A strapped-down battery slides on bare metal when a quadcopter stops hard. We want something between the two, 200 a year.

The battery weighs 220 g, has a smooth shrink-film skin and presses with up to 23 N. The deck below is flat, anodised and 34 mm wide here. Taking the place's centre as datum, the strap's slot begins 19 mm behind it, and another fitting begins 19.5 mm ahead. Screw heads 1.8 mm high stand on the deck further forward, under the battery's front end, and must not touch its skin.

The part stays on the deck when the battery is changed, and sees rain, dust and summer heat.

Friction and standoff height are the two jobs, and a piece of rubber sheet does both. At 3 mm thick it lifts the battery 1.2 mm clear of the 1.8 mm screw heads. Measuring 27 x 30 mm, it fits the 34 mm deck and stops 4 mm short of the strap slot. The pressure is only 23 / 810 = 0.03 MPa, so the rubber hardly sinks.

It is glued down, which keeps it in place at every battery change.

At 200 a year a cutting die is not worth making. A laser cuts the outline with 1 mm corners and, in the same setting, engraves zigzag lines 0.4 mm wide and 0.3 mm deep into the top. These are shallow enough to leave the sheet's strength alone.

CAD program (FreeCAD, mm):

```python
"""Battery pad."""

import FreeCAD as App
import Part
from FreeCAD import Vector

PAD_T, GROOVE_W, GROOVE_DEEP = 3, 0.4, 0.3
PAD_SIZE = (27, 30)
ZIGZAG = 4.2
PAD_GROOVES = [[(-3 * ZIGZAG, 0), (3 * ZIGZAG, 0)],
               [(k * ZIGZAG, 1.5 if k % 2 else 14) for k in range(-3, 4)],
               [(k * ZIGZAG, -1.5 if k % 2 else -14) for k in range(-3, 4)]]


def groove_face(line):
    """Round-ended groove outline along a line of points, on the pad's top."""
    r = GROOVE_W / 2
    points = [Vector(x, y, PAD_T) for x, y in line]
    path = points + points[-2:0:-1]  # there and back, keeping to the right
    corners = []
    for i, p in enumerate(path):
        d1 = (p - path[i - 1]).normalize()
        d2 = (path[(i + 1) % len(path)] - p).normalize()
        n1, n2 = Vector(d1.y, -d1.x, 0), Vector(d2.y, -d2.x, 0)
        if d1.cross(d2).z > -1e-6:
            # outer corner or end: round
            middle = p + (d1 - d2).normalize() * r
            corners.append((p + n1 * r, middle, p + n2 * r))
        else:
            # inner corner: sharp
            corner = p + (n1 + n2) * (r / (1 + n1.dot(n2)))
            corners.append((corner, None, corner))

    edges = []
    for i, (start, middle, end) in enumerate(corners):
        if middle is not None:
            edges.append(Part.Arc(start, middle, end).toShape())
        following = corners[(i + 1) % len(corners)][0]
        edges.append(Part.LineSegment(end, following).toShape())
    return Part.Face(Part.Wire(edges))


pad = Part.makeBox(*PAD_SIZE, PAD_T, Vector(-PAD_SIZE[0] / 2, -PAD_SIZE[1] / 2, 0))
pad = pad.makeFillet(1, [e for e in pad.Edges if e.BoundBox.ZLength > PAD_T / 2])

for line in PAD_GROOVES:
    pad = pad.cut(groove_face(line).extrude(Vector(0, 0, -GROOVE_DEEP)))

result = pad
Part.show(result)
```
